When an actuator reaches the end of its swing, a steel finger on its shaft runs into a steel block. This part softens the blow in both directions.

- The finger spans 24° about the shaft's axis. Its pocket runs from a radius of 10.0 to 15.4 mm and is open at both flanks.
- Across the pocket's middle stands a rib, 1.2 mm thick and 3 mm high.
- A fixed web passes 4.5 mm above the pocket's floor. Over most of the travel a slot opens it from a radius of 10.9 to 15.5 mm.
- Energy at each end: 0.02 J. After that, steel must meet steel, so that the set angle holds under air pressure.
- It must stay in place without adhesive and be replaceable.
- 5 to 60 °C, with traces of grease.
- Quantity: 20,000 a year.

Both directions are served by one piece: two pads joined by a 1 mm bridge that straddles the rib. The slot is 1.05 mm wide and grips the 1.2 mm rib. At 4 mm high, the bumper has only 0.5 mm to rise before the web stops it, well short of the rib's 3 mm. Over the web's slot, only the inner 0.6 mm of its width runs under metal.

It spans 29.5°, which puts each pad 0.6 mm proud of the finger's flank. A pad is 2.6 mm thick, so it is squeezed by 23% before the steel lands. Taking 0.02 J over 0.6 mm, the air's own push left aside, means a mean force of 33 N, or 1.7 MPa on a face of 4.8 x 4 mm. That calls for a hard rubber: nitrile of 80 Shore A, compression moulded. The energy is to be confirmed by test.

The pads are 4.8 mm wide in a 5.4 mm pocket, because squeezed rubber needs room to bulge.

The model, in OpenSCAD:

```openscad
// Bumper. Two pads and the bridge by which they straddle the finger's rib.

$fn = 96;

FINGER_EDGE_R = 0.3;
BUMPER_R = 12.7;
BUMPER_ROOM_W = 5.4;
BUMPER_RIB_T = 1.2;
BUMPER_RIB_H = 3;
BUMPER_W = 4.8;
BUMPER_ANGLE = 29.5;
BUMPER_H = 4;
BUMPER_STRETCH = 0.15;

ARC_STEPS = 32;
eps = 0.01;

function arc(radius, start, sweep) =
    [for (i = [0 : ARC_STEPS])
        let (a = start + sweep * i / ARC_STEPS)
        radius * [cos(a), sin(a)]];

// A piece of a ring, centred on the x axis, with rounded corners.
module sector(radius, width, angle, corner) {
    offset(r = corner)
        offset(delta = -corner)
            polygon(concat(
                arc(radius + width / 2, -angle / 2, angle),
                arc(radius - width / 2, angle / 2, -angle)
            ));
}

module bumper() {
    rib_w = BUMPER_RIB_T - BUMPER_STRETCH;

    difference() {
        linear_extrude(height = BUMPER_H)
            sector(BUMPER_R, BUMPER_W, BUMPER_ANGLE, FINGER_EDGE_R);

        // Room for the rib
        translate([BUMPER_R - BUMPER_ROOM_W / 2, -rib_w / 2, -eps])
            cube([BUMPER_ROOM_W, rib_w, BUMPER_RIB_H + eps]);
    }
}

bumper();
```
